- Ties three rotor arms to two side rails at each end of a spraying drone. Works in pairs, above and below parts 60 mm high; 2,000 a year.
- Datum: aircraft's middle; x sideways, y outward.
- Arm clamps, 71 x 44 mm: at (0, 439.2) along y, and at (±168.6, 333.1), 15° off x. Each has four M5 bolts, ±14 along and ±29.5 across, and a 7 mm locating screw head in its middle.
- Rails: 30 wide at x ±167, ending at y 289. M5 at x ±170, y 172.2, 211.8, 242.2, 281.8.
- M3 posts: (±85, 250), (±85, 324), (±108, 246), (±140, 298), (±96, 354).
- Camera: M4 at (±22, 396), lead between.
- Plugs and leads pass around (0, 288); 22 mm grommets at (±112, 318), (-45, 346).
- A battery fills x ±125 up to y 223.
- Each side arm lifts 210 N, up to 751 mm from its clamp's middle.
- Spray and daily rinsing.

An arm's moment is 210 N x 0.751 m = 158 N m. Two plates 63 mm apart, middle to middle, turn it into 2.5 kN along each plate. Over the 71 mm width of a clamp, less two bolt holes, 3 mm carries that at about 14 MPa. Flat 6061-T6 is enough, laser-cut and anodised against the spray.

The outline follows the clamps and runs out along both rails to y 163, so that it takes in the bolts at 172.2. Between these two tongues its edge stays back at y 230, 7 mm clear of the battery.

The bolt holes are 5.2 mm, a close fit on M5. A 7.1 mm hole over each clamp takes the screw head as a dowel. The ten post holes are tapped M3 in the plate, which saves nuts. Plugs and leads pass a 144 x 64 mm window; its edge and the outline are chamfered 0.3 mm. The 22 mm hole at (45, 346) stays empty; it mirrors the one at -45, so that the plate fits either face up.

The model, in FreeCAD:

```python
"""Deck plate."""

import math
import FreeCAD as App
import Part
from FreeCAD import Vector

ARM_Z = 538  # axes of the side arms above the floor
SIDE_HINGE = (213, 345)
SWEEP = 15  # side arms, forward or aft of abeam
NOSE_HINGE_Y = 485
NOSE_RISE = 5  # the nose and tail arms climb outward
DOWEL_HOLE = 7.1
PLATE_T = 3
EDGE_BREAK = 0.3  # on the plate's outline and its window
DECK_BACK, DECK_SIDE, DECK_EDGE, DECK_FACET = 230, 186, -22, 38
GUSSET = (140, 163)
DECK_WINDOW, DECK_WINDOW_Y = (144, 64), 288
HOSE_PORT, LEAD_PORT, PORT_D = (112, 318), (45, 346), 22
COLLAR_AT = -46
COLLAR_BOLTS, COLLAR_HOLE = [(x, y) for x in (-14, 14) for y in (-29.5, 29.5)], 5.2
RAIL_HALF = 289
RAIL_BOLT_X = 170  # the bolts stand off centre, and leave a 12 mm lane in the rail for an XT90 plug
TRAY_POSTS = [(x, y) for x in (-85, 85) for y in (250, 324)]
COVER_POSTS = [(s * x, y) for x, y in ((108, 246), (140, 298)) for s in (-1, 1)]
BELLY_POSTS = [(s * x, y) for x, y in ((108, 246), (96, 354)) for s in (-1, 1)]
CAMERA_Y, CAMERA_SCREW_X, CAMERA_PORT = 396, 22, 10
GEAR_Y, LEG_TOP, LEG_LEAN, LEG_RAKE = 35, (158, 227), 8.7, 14
CLEAR = {3: 3.4, 4: 4.5, 5: 5.5, 6: 6.6}


def sin(degrees):
    return math.sin(math.radians(degrees))


def cos(degrees):
    return math.cos(math.radians(degrees))


def tan(degrees):
    return math.tan(math.radians(degrees))


def spot(frame, x=0, y=0, z=0):
    """A point of a frame, in the frame's parent."""
    return frame.multVec(Vector(x, y, z))


def heading_frame(position, heading):
    """A level frame, turned to a heading."""
    return App.Placement(position, App.Rotation(Vector(0, 0, 1), heading))


NOSE_HINGE_Z = ARM_Z - COLLAR_AT * sin(NOSE_RISE)
TAIL_ARM = heading_frame(Vector(0, NOSE_HINGE_Y, NOSE_HINGE_Z), 90) * App.Placement(Vector(0, 0, 0), App.Rotation(Vector(0, 1, 0), -NOSE_RISE))
LEFT_ARM = heading_frame(Vector(SIDE_HINGE[0], SIDE_HINGE[1], ARM_Z), SWEEP)
RIGHT_ARM = heading_frame(Vector(-SIDE_HINGE[0], SIDE_HINGE[1], ARM_Z), 180 - SWEEP)
COLLAR_SEATS = [heading_frame(spot(arm, COLLAR_AT), heading) for arm, heading in ((LEFT_ARM, SWEEP), (TAIL_ARM, 90), (RIGHT_ARM, 180 - SWEEP))]
COLLAR_HOLES = [tuple(spot(seat, x, y))[:2] for seat in COLLAR_SEATS for x, y in COLLAR_BOLTS]
LIMIT_HOLES = [tuple(seat.Base)[:2] for seat in COLLAR_SEATS]
LEG_SLOPE = (tan(LEG_LEAN), tan(LEG_RAKE) / cos(LEG_LEAN))
SOCKET_SCREW = (RAIL_BOLT_X - LEG_TOP[0], round((RAIL_BOLT_X - LEG_TOP[0]) * LEG_SLOPE[1] / LEG_SLOPE[0], 2))
RAIL_BOLT_Y = sorted(LEG_TOP[1] + s * GEAR_Y + t * SOCKET_SCREW[1] for s in (-1, 1) for t in (-1, 1))


def upright_edges(shape):
    return [e for e in shape.Edges if e.BoundBox.ZLength > PLATE_T / 2]


def outline(points):
    """A closed outline."""
    corners = [Vector(x, y, 0) for x, y in points]
    return Part.Face(Part.makePolygon(corners + corners[:1]))


def both_sides(half):
    """A symmetric outline from its +x half."""
    return [*half, *[(-x, y) for x, y in reversed(half)]]


def deck_edge():
    """The +x half of a deck's edge, from the rail's end to the nose."""
    facet = [tuple(spot(LEFT_ARM, DECK_EDGE, s * DECK_FACET))[:2] for s in (-1, 1)]
    return [(DECK_SIDE, RAIL_HALF), *facet, (72, 394), (DECK_FACET, 428), (DECK_FACET, NOSE_HINGE_Y + DECK_EDGE)]


DECK_BOLT_HOLES = COLLAR_HOLES + [(s * RAIL_BOLT_X, y) for s in (-1, 1) for y in RAIL_BOLT_Y]
DECK_SCREW_HOLES = [(s * CAMERA_SCREW_X, CAMERA_Y) for s in (-1, 1)]
DECK_TAPPED_HOLES = sorted({*TRAY_POSTS, *COVER_POSTS, *BELLY_POSTS})
DECK_PORTS = [(s * x, y) for x, y in (HOSE_PORT, LEAD_PORT) for s in (-1, 1)]

plate = outline(both_sides([(GUSSET[0], DECK_BACK), GUSSET, (DECK_SIDE, GUSSET[1]), *deck_edge()])).extrude(Vector(0, 0, PLATE_T))
plate = plate.makeFillet(5, upright_edges(plate))

window = Part.makeBox(*DECK_WINDOW, PLATE_T, Vector(-DECK_WINDOW[0] / 2, DECK_WINDOW_Y - DECK_WINDOW[1] / 2, 0))
window = window.makeFillet(10, upright_edges(window))
plate = plate.cut(window)

rims = [e for e in plate.Edges if e.BoundBox.ZLength < PLATE_T / 2]  # outline and cable window
plate = plate.makeChamfer(EDGE_BREAK, rims)

holes = []
for places, d in ((DECK_BOLT_HOLES, COLLAR_HOLE), (LIMIT_HOLES, DOWEL_HOLE), (DECK_SCREW_HOLES, CLEAR[4]), (DECK_TAPPED_HOLES, 3),
                  (DECK_PORTS, PORT_D), ([(0, CAMERA_Y)], CAMERA_PORT)):
    for x, y in places:
        holes.append(Part.makeCylinder(d / 2, PLATE_T, Vector(x, y, 0)))
plate = plate.cut(holes)

result = plate
Part.show(result)
```
